This part carries a mower's blade motor up and down by 40 mm. Datum: centre of the motor's flange face; x left, y rearward, z up.
- Motor: 58 across, 62 high, 22 mm spigot 3 deep, three M4 on radius 20, a 4 mm clocking hole at y −20, a 48 × 1.5 O-ring.
- Guides: anodised aluminium, 22 × 12, at x ±39, y 68; bare from z 61 to 145. Their ends stop the travel.
- Nut: 10.2 body, 22 flange below a seat at z 98, y 82; two 2.9 screws at x ±8.
- Bellows: 73.6 cuff from z −8.5 to −3.9, with a band. The cup passes a 91.5 bore.
- Disc below: top at z −12, with a hub 50 across up to z −7.
- Magnet 6 × 3 at (−66, 83), underside z 93.
Load: 11 N of weight on the motor's axis, and 150 N rearward at z −33 when the unit hits a stone. Wet outside the bellows. 40,000 a year.

A stone decides the sleeves. They are 44 mm long, all that the guides and the travel allow, and bear at points 39 mm apart. The 150 N acts 155 mm below the upper point, so the lower ones carry 150 × 155 / 39 = 600 N, or 300 N per sleeve.

Each sleeve's bore is narrowest low in front and high behind, where both the weight and a stone press it. Lengthwise play is 0.06 mm a side. Sideways one sleeve has 0.2 mm and the other 0.8, so the guides' spacing can't jam it.

The material is plain PA6, because glass fibres would wear the anodised guides. It is one moulding, with the cup, sleeves, nut seat and magnet arm joined by an open box.

The cup has 2.6 mm walls and a 3 mm floor with the O-ring groove and a clocking pin. Its wall runs on to z −10.5 and ends in a 0.8 mm bead, which keeps the bellows' cuff from slipping off.

The part in CadQuery (millimetres):

```python
"""Carriage, drawn at mid-travel. The axes run as in the brief, but its datum, the centre of the motor's flange face, lies at (0, -235, 65) here."""

from math import atan2, cos, radians, tan
import cadquery as cq

SIDES = (1, -1)
SMALL = (2.9, 2.3, 3.3, 6.2)
FACE_GLAND = (2.1, 1.15)
DISC_Y = -235
CUP_Z = (62, 149)
CUP_D = 74
MOTOR_SCREW_R = 20
CUP_SEAL = 48
SKIRT_END, BEAD, BEAD_HIGH = 54.5, 0.8, 1.6  # the cup's wall runs on down, and ends in a bead that keeps the bellows on
GUIDE_AT = (39, -167)
GUIDE = (22, 12)
SLEEVE_Z = (146, 190)
SCREW_Y = -153
NUT_Z = 163
HEIGHT_SENSOR = (-66, -152, 128)  # a fixed sensor under the magnet, which shares its x and y and comes closest at the lowest cut


def rect(x0, x1, y0, y1, r=0):
    return [(x0, y0, r), (x1, y0, r), (x1, y1, r), (x0, y1, r)]


def outline(points, inset=0.0, z=0.0):
    """A closed wire through corners (x, y, radius), moved inward by inset."""
    corners = [cq.Vector(p[0], p[1], z) for p in points]
    ways = [(b - a).normalized() for a, b in zip(corners, corners[1:] + corners[:1])]
    hand = 1 if sum(a.cross(b).z for a, b in zip(corners, corners[1:] + corners[:1])) > 0 else -1
    bends = []
    for k, (corner, point) in enumerate(zip(corners, points)):
        u, v = ways[k - 1], ways[k]
        turn = atan2(u.cross(v).z, u.dot(v))
        corner = corner + cq.Vector(0, 0, hand).cross(u + v).normalized() * (inset / cos(turn / 2))
        if len(point) > 2 and point[2]:
            r = max(point[2] - inset * (hand if turn > 0 else -hand), 0.3)
            reach = r * tan(abs(turn) / 2)
            bends.append((corner - u * reach, corner + (v - u).normalized() * (r / cos(turn / 2) - r), corner + v * reach))
        else:
            bends.append((corner,))
    edges = []
    for bend, after in zip(bends, bends[1:] + bends[:1]):
        if len(bend) == 3:
            edges.append(cq.Edge.makeThreePointArc(*bend))
        edges.append(cq.Edge.makeLine(bend[-1], after[0]))
    return cq.Wire.assembleEdges(edges)


def lean(height, draft):
    return abs(height) * tan(radians(draft))


def prism(points, z0, z1, inset=0.0, draft=0.0, on="XY"):
    """The outline at z0, raised to z1; it narrows toward z1 by the draft."""
    foot = outline(points, inset, z0)
    if draft:
        solid = cq.Solid.makeLoft([foot, outline(points, inset + lean(z1 - z0, draft), z1)], True)
    else:
        solid = cq.Solid.extrudeLinear(foot, [], cq.Vector(0, 0, z1 - z0))
    return solid if on == "XY" else solid.moved(cq.Plane.named(on).location)


def peg(x, y, z0, z1, d, draft=0.0):
    """A round boss or core pin, d across at z0; it narrows toward z1 by the draft."""
    height = abs(z1 - z0)
    base, way = cq.Vector(x, y, z0), cq.Vector(0, 0, 1 if z1 > z0 else -1)
    if draft:
        return cq.Solid.makeCone(d / 2, d / 2 - lean(height, draft), height, base, way)
    return cq.Solid.makeCylinder(d / 2, height, base, way)


def pilot(x, y, z0, z1, screw):
    """The cored hole of a thread-forming screw, from its mouth z0."""
    return peg(x, y, z0, z1, screw[1], 0.55)


def turned(profile):
    """A solid of revolution about z from corners (r, z, radius)."""
    wire = outline(profile).moved(cq.Plane.named("XZ").location)
    return cq.Solid.revolve(wire, [], 360.0, cq.Vector(0, 0, 0), cq.Vector(0, 0, 1))


def under(line, low, wide=400):
    """All that lies between a side line and the level low."""
    return prism([*line, (line[-1][0], low), (line[0][0], low)], -wide, wide, on="YZ")


def mouth(x, y, z, way, d, size):
    """The lead-in of a bore d across, which runs from z in that way."""
    return peg(x, y, z - way * 0.2, z + way * (size + 0.1), d + 2 * size + 0.4, 45)


def bead(r, z):
    """Corners (r, z) of a round bead at the lower end of a collar."""
    return [(r + BEAD, z, 0.7), (r + BEAD, z + BEAD_HIGH - 0.4, 0.6), (r - 0.1, z + BEAD_HIGH + 0.4)]


GUIDES = [(s * GUIDE_AT[0], GUIDE_AT[1]) for s in SIDES]
NUT_HOLES = [(s * 8, SCREW_Y) for s in SIDES]


def sleeve_play(x):
    """The right sleeve locates the carriage sideways, and the left one floats."""
    return SLEEVE_FLOAT if x > 0 else SLEEVE_PLAY


def sleeve_sections(x, y):
    """A sleeve's lower mouth, waist and upper mouth. The waist slants, so that it bears low in front and high behind, where the motor's weight presses it."""
    z0, z1 = SLEEVE_Z
    for wider, front, back in ((SLEEVE_DRAFT, z0 - 1, z0 - 1), (0, z0 + 2, z1 - 3), (SLEEVE_DRAFT, z1 + 1, z1 + 1)):
        a, b = GUIDE[0] / 2 + sleeve_play(x) + wider, GUIDE[1] / 2 + SLEEVE_BEAR + wider
        corners = [(x - a, y - b, front), (x + a, y - b, front), (x + a, y + b, back), (x - a, y + b, back)]
        yield cq.Wire.makePolygon([cq.Vector(*p) for p in corners], close=True)


SLEEVE_BEAR, SLEEVE_PLAY, SLEEVE_FLOAT, SLEEVE_DRAFT = 0.06, 0.2, 0.8, 0.5  # a side
HEIGHT_MAGNET_Z = SLEEVE_Z[0] + 12
MAGNET_ARM = [(-53.3, SLEEVE_Z[0] + 0.5), (-53.8, HEIGHT_MAGNET_Z), (-90, HEIGHT_MAGNET_Z)]  # its underside (x, z)


def make_carriage():
    """The motor cup, the sleeves on both guides and the seat of the nut."""
    (low, high), (z0, z1), r = CUP_Z, SLEEVE_Z, CUP_D / 2
    front = GUIDE_AT[1] - GUIDE[1] / 2
    x, y = HEIGHT_SENSOR[:2]
    seat = [(-27.2, front - 1.8), (27.2, front - 1.8), (27.2, front + 12), (13, SCREW_Y + 14.4, 6), (-13, SCREW_Y + 14.4, 6), (-27.2, front + 12)]
    plan = [(-50, DISC_Y - 50, 48), (50, DISC_Y - 50, 48), (50, front - 0.6), (-50, front - 0.6)]
    skirt = turned([(r - 2.4, low + 1), (r - 2.2, SKIRT_END), *bead(r, SKIRT_END), (r - 0.1, low - 0.5), (r - 0.5, low + 1)])
    part = (
        cq.Workplane(obj=prism(plan, z0 + 0.5, z1, draft=0.55))
        .cut(prism(plan, z0 + 3.5, z1 + 1, 3.1, -0.55), clean=False)
        .intersect(under([(-300, z0 + 12, 0), (-232, z0 + 12, 40), (-190, z1 - 2, 10), (-150, z1 - 2, 0)], 100), clean=False)
        .union(peg(0, DISC_Y, low, high, CUP_D, -1.5), clean=False)
        .union(skirt.moved(cq.Location(cq.Vector(0, DISC_Y, 0))), clean=False)
    )
    for a, b in GUIDES:
        wide = GUIDE[0] / 2 + sleeve_play(a) - SLEEVE_PLAY
        sleeve = rect(a - wide, a + wide, b - GUIDE[1] / 2, b + GUIDE[1] / 2, 0.2)
        part = part.union(prism(sleeve, z0, z1, -3.2, 0.55), clean=False)

    part = part.union(prism(seat, z0 + 0.5, NUT_Z + 3, draft=1), clean=False)
    part = part.cut(prism(seat, z0, NUT_Z, 2.4, 1), clean=False)
    for a, b in NUT_HOLES:
        part = part.union(peg(a, b, NUT_Z + 1, NUT_Z + 9, 5.4, 1), clean=False)

    arm = cq.Workplane(
        obj=prism([(x - 9, y + 2, 5), (x + 1, y + 9, 5), (-51, front + 12), (-51.5, front + 2)], z0, HEIGHT_MAGNET_Z + 4, -0.3, 1)
    ).intersect(prism([*MAGNET_ARM, (-90, 170), (-50, 170), (-50, z0 + 0.5)], 100, 200, on="XZ"), clean=False)

    gland = (
        cq.Workplane(origin=(0, DISC_Y, low + 3 - FACE_GLAND[1]))
        .circle((CUP_SEAL - 0.2) / 2 + FACE_GLAND[0])
        .circle((CUP_SEAL - 0.2) / 2)
        .extrude(1 + FACE_GLAND[1])
    )
    motor_screws = (
        cq.Workplane(origin=(0, DISC_Y, low - 1))
        .polarArray(MOTOR_SCREW_R, 90, 360, 3)
        .circle(4.4 / 2)
        .extrude(5)
    )
    part = (
        part.union(arm, clean=False)
        .cut(peg(0, DISC_Y, low + 3, high + 2, CUP_D - 5.2, -1.5), clean=False)
        .cut(peg(0, DISC_Y, low - 1, low + 4, 22.1), clean=False)
        .cut(mouth(0, DISC_Y, low + 3, -1, 22.1, 1), clean=False)
        .union(peg(0, DISC_Y - MOTOR_SCREW_R, low + 2, low + 6, 3.9, 2), clean=False)  # clocks the motor
        .cut(gland, clean=False)
        .cut(motor_screws, clean=False)
    )
    for a, b in GUIDES:
        part = part.cut(cq.Solid.makeLoft(list(sleeve_sections(a, b)), True), clean=False)

    part = part.cut(peg(0, SCREW_Y, NUT_Z - 1, NUT_Z + 12, 10.4), clean=False)
    for a, b in NUT_HOLES:
        part = part.cut(pilot(a, b, NUT_Z, NUT_Z + 10, SMALL), clean=False)
    return part.cut(peg(x, y, HEIGHT_MAGNET_Z - 1, HEIGHT_MAGNET_Z + 3, 6.15), clean=False)


result = make_carriage()
```
